We need the joint between a floor column and the swivel unit that stands on it. The same piece is used twice, face to face: one at the column's top end, one round the swivel's housing.

- Column: steel tube, 159 outside, 8 wall.
- Housing: 146 outside. It runs through the upper piece and ends 5 mm below the joint face, inside the lower one.
- Load: 3.4 kN m of tilting, from any direction, as the arm above slews.
- The fitter must be able to part the joint on site with ordinary spanners, from outside the tube.

Indoors, with coolant mist. 120 a year.

One ring has to suit a tube end and a housing. A bore of 146.4 lets the housing through for welding. On the column it still leaves a 6 mm wide seat on the tube's end, and the housing's last 5 mm centre the joint.

Six M14 bolts on a 205 circle share the tilting: 2 × 3.4 kN m / (6 × 0.1025 m) = 11 kN on the worst one, which is light for M14. On that circle a bolt head's corners stay 11 mm off the tube, which leaves room for the weld and a spanner. The outside is 240, with almost 10 mm of metal beyond each hole.

It is a flat ring, so I laser-cut it from 20 mm S235, which welds well. Welding pulls it out of true; 2 mm is faced off afterwards, which leaves 18. The 15.5 holes are drilled in a jig, so that any two pieces match.

The part in OpenSCAD (millimetres):

```openscad
// Column flange.

$fn = 192;

COLUMN_BOLT_CLEAR = 15.5;  // M14, ISO 273
SLIP = 0.4;  // a cut hole over what is welded into it
FLANGE_D = 240;
FLANGE_T = 18;
FLANGE_R = 102.5;
COLUMN_BOLTS = [30:60:330];
SLEW_OD = 146;

module polar(r, angles) {
    for (a = angles)
        rotate(a) translate([r, 0]) children();
}

// A flange or disc; the children are the holes of its patterns.
module round_plate(d, t, bore) {
    linear_extrude(height = t)
        difference() {
            circle(d = d);
            circle(d = bore);
            children();
        }
}

round_plate(FLANGE_D, FLANGE_T, SLEW_OD + SLIP)
    polar(FLANGE_R, COLUMN_BOLTS) circle(d = COLUMN_BOLT_CLEAR);
```
